Every motor carries its type, serial number and electrical ratings on one label, so 6,000 are needed a year. It goes on top of the painted rear casting. The free flat there is 60 mm along the shaft and 69 mm across, between a rounded edge and the raised pad of the power connector. The connector's head swivels by hand and can aim its plug straight across this flat, with the plug's axis about 28 mm above it. The text runs across the motor and must be readable by a fitter at arm's length for the motor's whole life. Expect warmth, oil mist and cleaning. The casting's surface slopes by 0.6° but is otherwise flat.

Long life under oil and cleaning suggests PET film with its own adhesive. At 0.2 mm it follows the casting closely and leaves little edge to catch.

The label is 50 mm across the motor and 20 mm along it, which gives the text a wide, short field, and it goes on the rear part of the flat. A plug about 26 mm thick, aimed straight across, has its axis 39 mm from the flat's rear end, so it leaves 39 − 13 = 26 mm clear behind it. In the middle of the flat, 14 of the label's 20 mm would be hidden from above. With its rear edge 3 mm from the flat's rear end, the label is in full view, and 3 mm remain between it and the plug's outline. Across the motor, 9.5 mm are free at each end, so it can be placed by hand without touching the pad or the rounded edge.

It isn't readable in every setting of the connector, though. Aimed further to the rear, the plug covers text again, and it would strike the signal connector before it cleared the label. The head must then be swung back until the plug points straight across, or toward the drive end, before the fitter can read the text.

Corners of 1.5 mm radius resist peeling. The plain outline is cut on a steel-rule die.

The part in FreeCAD (millimetres):

```python
"""Rating label."""

import FreeCAD as App
import Part
from FreeCAD import Vector

FILM_T, LABEL_R = 0.2, 1.5
RATING = (50, 20)  # across the motor, and along it: the power plug leaves 26 of the flat in view behind it

label = Part.makeBox(RATING[0], RATING[1], FILM_T, Vector(-RATING[0] / 2, -RATING[1] / 2, 0))
upright = [e for e in label.Edges if abs(e.CenterOfMass.z - FILM_T / 2) < 1e-4]
label = label.makeFillet(LABEL_R, upright)

result = label
Part.show(result)
```
